Design the heating conductor of a braking resistor: the element that turns a motor's returned energy into heat.

Requirements, with positions from the middle of the tube:
- 14 to 18 ohm between terminals.
- 100 W continuous, and 1.5 kJ in under 0.2 s from 380 V DC, every 15 s.
- It lies on a ceramic tube of 24 mm diameter.
- It ends on two steel terminal rings, 5.5 mm wide and centred at ±80.75. Their outside diameter is 25.2 mm as formed and about 25.6 once closed on the tube. The rings may sit 0.3 mm off position.
- A hard covering buries it and needs 2 mm over the metal. Its outside is 29.4 mm across between the rings and 30.4 over them.
- Neighbouring conductors stay at least 0.5 mm apart.
- Working temperature 325 °C, with peaks to 470 °C.

The maker needs 20,000 a year.

Resistance and room set the conductor. FeCrAl has 1.42 ohm mm²/m and bears the heat. A ribbon of 0.9 × 0.4 mm, wound 52 times on the 24 mm tube, is 4.0 m long: 1.42 × 4.0 / 0.36 = 15.8 ohm.

Laid flat, it rises only 0.4 mm, which leaves 2.3 mm of covering. It also offers more surface to its bed than round wire of equal section, and that matters in a stop, when the ribbon must share its heat quickly.

The pitch is 2.9 mm, so turns lie 2.0 mm apart and the coil ends at ±75.4, clear of the rings. The coil is left-handed.

It is wound with the turning tube as mandrel. At each end the ribbon climbs a short ramp to the ring's height, then runs aslant for a quarter turn to the ring's middle. Just before the ring it already lies about 26.4 mm across, where the 29.4 mm part of the covering would leave only 1.5 mm over it, short of the 2 mm asked. The covering's designer is therefore asked to lengthen the 30.4 mm part toward the middle, to start at ±73.5 instead of ±76: (30.4 - 26.4) / 2 = 2.0 mm. The raised ribbon begins at ±74.9, which leaves 1.4 mm for a rounded edge on that step. About 9 mm lies at full width on the ring for welding, so a 0.3 mm error in the ring's position does no harm.

The part in CadQuery (millimetres):

```python
"""Winding."""

from math import acos, ceil, degrees, sqrt
import cadquery as cq

WAIST_D, WAIST_L = 24, 171  # sunk, so that the thick cement lies nearly flush with the ends
WAIST_R = WAIST_D / 2
BAND_T = 0.8
BAND_W = 5.5
BAND_GRIP = 0.2  # on the radius, more than the fired tube strays: each band is drawn tight around it and welded
BAND_R = WAIST_R - BAND_GRIP
COVER = 2  # the thinnest that cement can be poured
BAND_Z = (WAIST_L - BAND_W) / 2 - COVER  # its edge is 8 from the earthed steel foot that holds the tube's end; 400 V asks 6.3 of creepage
TURNS, PITCH = 52, 2.9
RIBBON_W, RIBBON_T = 0.9, 0.4
RAMP_R, LAP_ARC = 5, 90  # each end climbs, then runs aslant to the middle of its band
WIND_R = WAIST_R + RIBBON_T / 2
WELD_R = BAND_R + BAND_T + RIBBON_T / 2
WIND_END = TURNS * PITCH / 2
RAMP_L = sqrt((WELD_R - RAMP_R) ** 2 - (WIND_R - RAMP_R) ** 2)
RAMP_ARC = degrees(acos((WIND_R - RAMP_R) / (WELD_R - RAMP_R)))
LAP_PITCH = (BAND_Z - WIND_END) * 360 / LAP_ARC


def turns(section, radius, count, pitch=PITCH):
    """`count` left-hand turns of a section, upward from z = 0."""
    turn = cq.Wire.makeHelix(pitch, pitch * min(count, 1), radius, lefthand=True).Edges()[0]
    path = cq.Wire.assembleEdges(
        [turn.moved(cq.Location((0, 0, i * pitch))) for i in range(ceil(count))]
    )
    return (
        cq.Workplane("XZ", origin=(radius, 0, 0))
        .placeSketch(section)
        .sweep(path, isFrenet=True, transition="transformed")
    )


ribbon = cq.Sketch().rect(RIBBON_T, RIBBON_W)
lap, coil = turns(ribbon, WELD_R, LAP_ARC / 360, LAP_PITCH), turns(ribbon, WIND_R, TURNS)

# the ramp's arc ends on the weld radius, along the line from the axis through its own centre
ramp_end = (
    WELD_R * (WIND_R - RAMP_R) / (WELD_R - RAMP_R),
    -WELD_R * RAMP_L / (WELD_R - RAMP_R),
)
ramp = (
    cq.Workplane("XY")
    .moveTo(WIND_R, 0)
    .lineTo(WIND_R, -RAMP_L)
    .tangentArcPoint(ramp_end, relative=False)
    .wire()
    .val()
)
end = (
    cq.Workplane("XZ", origin=(WIND_R, 0, 0))
    .placeSketch(ribbon)
    .sweep(ramp, transition="transformed")
    .union(lap.rotate((0, 0, 0), (0, 0, 1), -RAMP_ARC))
    .translate((0, 0, WIND_END))
)

winding = (
    coil.translate((0, 0, -WIND_END))
    .union(end)
    .union(end.rotate((0, 0, 0), (1, 0, 0), 180))
)

result = winding
```
